Design the fixed base of a small robot arm. Datum: the arm's upright axis and the mounting face; x points forward.

Below: M8 screws at (30, ±33) and (−30, ±45), 6 mm dowels at (0, ±47), a hatch from x = −112.3 back, a guard plate under the belt on M3 screws at (33, ±10) and (−92, ±26), and the servo's 4 mm cable, which comes up at (−66, 46) with a 9 mm plug insert on its end. Above: a turning column, 116 across, its underside at 125, with a 2 mm seal between. Inside, on the axis: a reducer with an 84 mm flange seated at 98 (twelve M3 on 74), a 64 mm body 28.5 deep below it, and a bearing 47 × 7 from 20 up. A 40 mm square servo stands at x = −67.3, its face 23 up (pilot 30, four M4 on 46). It drives the axis by a 9 mm belt centred 7.5 up, on pulleys 38 and 48 across, and must shift to tension it. A stop key, 22 × 8 × 7, lies in the top at x = 43.3, on an M3 screw at x = 47. Behind x = −46 a cover goes over the servo, its top at 123 to carry the seal there, on two M4 screws from behind at y = ±45, 60 up.

Loads: 54 N m about the axis, 70 N m tipping. Twenty a year.

Reducer and bearing must share one axis, so one block of 6061 holds both, bored from above in one set-up: 85 mm clearance, the flange's seat at 98, a 64 mm pilot, then the bearing's seat. In front and at the sides the wall round the 85 mm bore is 15.5 mm thick, and the key's slot is cut 7 mm deep into its top. At the flat back it thins to 3.5 mm.

The body is round in front, to match the column, and flat at the back. It ends at 123, which leaves 2 mm for the seal. Behind it a low deck carries the servo on a 5 mm web with slots, along which the motor slides to tension the belt. The belt runs in a pocket milled from below. A narrow channel from the back lets a key reach both pulleys' set screws: the axis's before the servo goes in, the servo's before the belt goes on.

The foot is 172 × 128 mm, 6 mm thick, and stops just short of the hatch. The M8 threads go up into the full body, 21 mm deep. Tipping about the front edge with 70 N m loads each rear screw with about 350 N.

The part in build123d (millimetres):

```python
"""Base."""

import math
from typing import NamedTuple
from build123d import *

COLUMN_D = 116
BASE_H = 123
FOOT_T = 6
BASE_FOOT = (-112, 60, -64, 64)
BASE_BACK = -46
HUMP_X = -103
BASE_BOLTS, BASE_DOWELS = [(30, 33), (30, -33), (-30, 45), (-30, -45)], [(0, 47), (0, -47)]
HUMP_SCREWS, J1_LEAD_HOLE = [(45, 60), (-45, 60)], (-66, 46)
J1_SEAT = 98
J1_MOTOR = (-67.3, 0)
DECK_Z = 23
J1_BEARING_Z = 20
KEY_WAY = (-102.5, 8, 11.5)
GUARD_SCREWS = [(x, side * y) for x, y in ((33, 10), (-92, 26)) for side in (-1, 1)]
J1_KEY = (22, 8, 7)
J1_KEY_X = 43.3
J1_KEY_SCREW = (47, 0)
J1_BEARING = (35, 47, 7)
FIT = 0.03
LEAD_IN = 0.4
SLIDING = 0.01
FLOAT = 0.3
CLEAR = {1.6: 1.8, 2: 2.4, 2.5: 2.9, 3: 3.4, 4: 4.5, 5: 5.5, 6: 6.6, 8: 9, 10: 11, 12: 13.5}


class Reducer(NamedTuple):
    """A closed strain wave unit, housed to order for a slim arm. Its circular spline lies in the flange; the flange's input side is on z = 0, the output looks up."""
    size: int
    ratio: int
    torque: float
    grams: tuple  # housing, output, input
    od: float
    flange: float
    pcd: float
    screws: int
    body: float  # pilot below the flange
    depth: float
    nose: float  # diameter above the flange
    out_z: float
    out_d: float
    out_pcd: float
    out_screws: int
    out_m: float
    shaft: float  # input end
    shaft_z: float
    bore: float
    in_pcd: float = 0
    start: float = 0
    form: str = "cup"


J1_GEAR = Reducer(17, 100, 24, (540, 180, 264), 84, 7, 74, 12, 64, 28.5, 64, 20, 54, 40, 12, 3, 32, -35.5, 19, 25.5, form="hollow")


class Servo(NamedTuple):
    """A square servo motor. Those of the arm are built to order, short, with a thin brake and a kit encoder. Its face lies on z = 0, the shaft looks up."""
    watts: int
    torque: float
    grams: tuple  # case, rotor
    frame: float
    corner: float
    length: float
    pilot: float
    pilot_h: float
    pcd: float
    m: float
    shaft: float
    shaft_l: float
    end_m: float = 0  # thread in the shaft's end


ARM_SERVO = Servo(100, 0.32, (500, 100), 40, 3.5, 80, 30, 2.5, 46, 4, 8, 22)
CENTRE = (0, 0)
PLANES = {"x": Plane.YZ, "y": Plane.XZ, "z": Plane.XY}
WAYS = {"x": Vector(1, 0, 0), "y": Vector(0, 1, 0), "z": Vector(0, 0, 1)}


def polar(pcd, angles, centre=CENTRE, start=0):
    """Points on a bolt circle, by count or by their angles."""
    angles = [start + 360 * k / angles for k in range(angles)] if isinstance(angles, int) else angles
    return [(centre[0] + pcd / 2 * math.cos(math.radians(a)), centre[1] + pcd / 2 * math.sin(math.radians(a))) for a in angles]


def discs(d, centres=(CENTRE,)):
    with BuildSketch(mode=Mode.PRIVATE) as sketch:
        with Locations(*centres):
            Circle(d / 2)
    return sketch.sketch


def slots(length, width, centres, angle=0):
    with BuildSketch(mode=Mode.PRIVATE) as sketch:
        with Locations(*centres):
            SlotOverall(length, width, rotation=angle)
    return sketch.sketch


def outline(points):
    """A polygon; a point's third number rounds that corner."""
    if sum(a[0] * b[1] - b[0] * a[1] for a, b in zip(points, [*points[1:], points[0]])) < 0:
        points = points[::-1]
    with BuildSketch(mode=Mode.PRIVATE) as sketch:
        Polygon(*[p[:2] for p in points], align=None)
        for p in points:
            if len(p) > 2 and p[2]:
                fillet(sketch.vertices().sort_by_distance((p[0], p[1], 0))[0], p[2])
    return sketch.sketch


def rect(u0, u1, v0, v1, r=0):
    return outline([(u0, v0, r), (u1, v0, r), (u1, v1, r), (u0, v1, r)])


def pad(sketch, axis, start, end, mode=Mode.ADD):
    """Extrudes a sketch along x (it is drawn in y, z), y (x, z) or z (x, y), or along a plane's normal."""
    plane, way = (PLANES[axis], WAYS[axis]) if isinstance(axis, str) else (axis, axis.z_dir)
    start, end = sorted((start, end))
    extrude([face.moved(Pos(way * start) * plane.location) for face in sketch.faces()], amount=end - start, dir=way, mode=mode)


def pocket(sketch, axis, start, end):
    pad(sketch, axis, start, end, Mode.SUBTRACT)


def holes(d, centres, axis, start, end):
    pocket(discs(d, centres), axis, start, end)


def on(axis, level, centres=(CENTRE,), way=1, frame=Location()):
    """Places on a plane across that axis, with their z along it (way = 1) or against it."""
    across = WAYS["y" if axis == "x" else "x"]
    return [frame * Plane(PLANES[axis].from_local_coords((*c, 0)) + WAYS[axis] * level, across, WAYS[axis] * way).location for c in centres]


def turned(profile, axis="z", centres=(CENTRE,), mode=Mode.ADD):
    """Revolves a profile of (diameter, place along the axis) points."""
    face = Plane.XZ * outline([(p[0] / 2, *p[1:]) for p in profile]).face()
    solid = Solid.revolve(face, 360, Axis.Z)
    add([solid.moved(place) for place in on(axis, 0, centres)], mode=mode)


def seat(d, axis, mouth, floor, centres=(CENTRE,), lead=LEAD_IN):
    """A bore with a lead-in chamfer."""
    turned([(0, mouth), (d + 2 * lead, mouth), (d, mouth + math.copysign(lead, floor - mouth)), (d, floor), (0, floor)], axis, centres, Mode.SUBTRACT)


def flange_holes(gear, centre=CENTRE):
    return polar(gear.pcd, gear.screws, centre, gear.start)


def motor_holes(servo, centre=CENTRE):
    return polar(servo.pcd, 4, centre, 45)


def motor_slots(servo, centre, axis, start, end):
    """Slots for a motor's pilot and screws, along which its belt is tightened."""
    pocket(slots(servo.pilot + 2.5, servo.pilot + 0.5, [centre]), axis, start, end)
    pocket(slots(CLEAR[servo.m] + 2, CLEAR[servo.m], motor_holes(servo, centre)), axis, start, end)


gear, (_, outside, width) = J1_GEAR, J1_BEARING
with BuildPart() as base:
    pad(rect(*BASE_FOOT, 4), "z", 0, FOOT_T)
    pad(discs(COLUMN_D) & rect(0, COLUMN_D, -COLUMN_D, COLUMN_D), "z", FOOT_T, BASE_H)
    pad(rect(BASE_BACK, 0, -COLUMN_D / 2, COLUMN_D / 2), "z", FOOT_T, BASE_H)
    deck = [(BASE_BACK + 1, 44), (BASE_BACK, 44), (BASE_BACK, 32, 10.5), (HUMP_X + 5, 32, 12)]  # carries the J1 motor
    pad(outline(deck + [(p[0], -p[1], *p[2:]) for p in deck[::-1]]), "z", FOOT_T, DECK_Z)
    pocket(rect(-93, 28, -28, 28, 14), "z", 0, DECK_Z - 5)  # belt
    pocket(rect(KEY_WAY[0], -80, -KEY_WAY[1] / 2, KEY_WAY[1] / 2, 3.5), "z", 0, KEY_WAY[2])  # a straight key reaches both pulleys' set screws from the back
    motor_slots(ARM_SERVO, J1_MOTOR, "z", DECK_Z - 5, DECK_Z)
    seat(gear.od + 1, "z", BASE_H, J1_SEAT)
    seat(gear.body + FIT, "z", J1_SEAT, J1_SEAT - 30)
    holes(gear.body - 2, [CENTRE], "z", J1_SEAT - 30, J1_BEARING_Z + width)
    seat(outside + SLIDING, "z", J1_BEARING_Z + width, J1_BEARING_Z - FLOAT)  # bearing 61807
    holes(outside - 3, [CENTRE], "z", J1_BEARING_Z, 0)
    holes(3, flange_holes(gear), "z", J1_SEAT, J1_SEAT - 8)
    pocket(slots(J1_KEY[0] + FIT, J1_KEY[1] + FIT, [(J1_KEY_X, 0)]), "z", BASE_H - J1_KEY[2], BASE_H)
    holes(3, [J1_KEY_SCREW], "z", BASE_H - J1_KEY[2], BASE_H - J1_KEY[2] - 8)
    holes(8, BASE_BOLTS, "z", 0, 21)
    holes(6 + FIT, BASE_DOWELS, "z", 0, 11)
    holes(3, GUARD_SCREWS, "z", 0, 7)
    seat(12, "z", 0, FOOT_T, [J1_LEAD_HOLE], 1)
    holes(4, HUMP_SCREWS, "x", BASE_BACK, BASE_BACK + 11)

result = base.part
```
